An internal gear drives a conveyor drum from inside, at 95 rpm in either direction. The yearly requirement is 1,500.

- Driving pinion: 16 teeth, module 3, 20° spur, profile shift +0.3, 35 mm wide, its axis 75 mm from the drum's. It enters from the open side during assembly. The ratio should be near 4.1.
- The gear sits against the drum's iron end shield. The shield offers a flat seat from 218 to 260 mm diameter inside a 260 mm rim, 4 mm deep.
- Torque is 383 N m, 843 at a start.
- Oil stands in the drum up to 36 mm below its axis; the shield's other side is in the open air. No oil may creep out through the joint's fastenings.
- The gear must run true to the drum without adjustment.

The pinion's 75 mm offset at module 3 asks for 50 teeth more than its own 16, so the ring has 66 and the ratio is 4.125. It is 32 mm wide, within the pinion's 35 mm.

Hollow bar of tempered 42CrMo4 is turned and the teeth are broached. Nitriding then hardens them with little distortion, which suits a thin ring. The outside is ground to 259.95 mm; this spigot alone centres the gear in the shield.

Six M10 threads on a 240 mm circle take bolts from outside. At 65 N m each bolt clamps with some 32 kN, and at a friction of 0.1 the joint holds 2.3 kN m against 843 N m. The threads are blind, 20 mm deep, and each has a recess for an O-ring, so oil finds no way along the bolts. Two 8 mm holes take spring dowels as a back-up. These holes run right through the ring and let oil in, so their mates in the shield must be blind: they are drilled 8.5 mm deep, through the ring's holes, once it is bolted down. The teeth are chamfered on the side where the pinion enters.

The part in CadQuery (millimetres):

```python
"""Ring gear."""

import math
import cadquery as cq

gear_bolt_count = 6
gear_bolt_circle = 240
bolt_seal_bore, bolt_seal_cord, bolt_seal_depth = 12, 2, 1.5  # an O-ring round each bolt, sunk in the ring gear, so that the bolts clamp only iron and steel
bolt_seal_d = bolt_seal_bore + 2 * bolt_seal_cord
pressure_angle = 20
gear_shift = 0.3
second_module = 3
ring_teeth = 66
second_backlash = 0.14
ring_d, ring_play, ring_width, ring_tip_d, ring_thread_depth = 260, 0.05, 32, 194.6, 20
tooth_chamfer = 1
ring_dowel_angles = (90, 270)
dowel_d = 8
pitch = {2.5: 0.45, 3: 0.5, 4: 0.7, 5: 0.8, 6: 1, 10: 1.5}


def tan(degrees):
    return math.tan(math.radians(degrees))


def polar(radius, degrees):
    return radius * math.cos(math.radians(degrees)), radius * math.sin(math.radians(degrees))


def spaced(count, start=0):
    return [start + 360 * k / count for k in range(count)]


def half_section(*corners):
    """Half the section of a round piece, through corners (r, z)."""
    return cq.Workplane("XZ").polyline(corners).close()


def drilled(d, depth, thread=0, thread_depth=0, point=118):
    """The room of a blind hole below z = 0, with the drill's point and, if tapped, the thread at its major diameter."""
    mouth = [(thread / 2, 0), (thread / 2, -thread_depth), (d / 2, -thread_depth)] if thread else [(d / 2, 0)]
    section = half_section((0, 0), *mouth, (d / 2, -depth), (0, -depth - d / 2 / tan(point / 2)))
    return section.revolve(360, (0, 0, 0), (0, 1, 0))


def tapped(d, depth):
    return drilled(round(d - pitch[d], 1), depth + 3 * pitch[d], d, depth)


def involute_angle(module, teeth, shift, thinning, radius):
    """Half the angle of a tooth at that radius, in degrees."""
    pressure, pitch_radius = math.radians(pressure_angle), module * teeth / 2
    local = math.acos(min(1, pitch_radius * math.cos(pressure) / radius))
    thickness = module * (math.pi / 2 + 2 * shift * math.tan(pressure)) - thinning
    return math.degrees(thickness / (2 * pitch_radius) + math.tan(pressure) - pressure - math.tan(local) + local)


def ring_flank():
    """Radius and half angle along the flank of a space between the ring gear's teeth."""
    start, end = ring_tip_d / 2, second_module * (ring_teeth / 2 + 1.25 + gear_shift)
    radii = [start + (end - start) * k / 5 for k in range(6)]
    return [(radius, involute_angle(second_module, ring_teeth, gear_shift, -second_backlash, radius)) for radius in radii]


def toothed(teeth, flank):
    """The outline of a wheel with that flank; a tooth points along +x."""
    (root, root_angle), (tip, tip_angle) = flank[0], flank[-1]
    wheel = cq.Workplane("XY").moveTo(*polar(root, -root_angle))
    for turn in spaced(teeth):
        wheel = (
            wheel
            .spline([polar(radius, turn - angle) for radius, angle in flank[1:]], includeCurrent=True)
            .threePointArc(polar(tip, turn), polar(tip, turn + tip_angle))
            .spline([polar(radius, turn + angle) for radius, angle in flank[-2::-1]], includeCurrent=True)
            .threePointArc(polar(root, turn + 180 / teeth), polar(root, turn + 360 / teeth - root_angle))
        )
    return wheel.close()


ring_bolts = [polar(gear_bolt_circle / 2, angle) for angle in spaced(gear_bolt_count)]
ring_dowels = [polar(gear_bolt_circle / 2, angle) for angle in ring_dowel_angles]

rim, mouth = (ring_d - ring_play) / 2, ring_tip_d / 2 + tooth_chamfer
top = cq.Workplane("XY", origin=(0, 0, ring_width))
thread_room = tapped(10, ring_thread_depth).val()  # blind, so that no oil creeps along the bolts

gear = (
    half_section((mouth, 0), (rim - 1, 0), (rim, 1), (rim, ring_width - 1), (rim - 1, ring_width), (mouth - ring_width, ring_width))
    .revolve(360, (0, 0, 0), (0, 1, 0))
    .cut(toothed(ring_teeth, ring_flank()).extrude(ring_width))
    .cut(top.pushPoints(ring_bolts).eachpoint(lambda place: thread_room.moved(place)))
    .copyWorkplane(top)
    .pushPoints(ring_bolts)
    .hole(bolt_seal_d, bolt_seal_depth)
    .pushPoints(ring_dowels)
    .hole(dowel_d)
)

result = gear
```
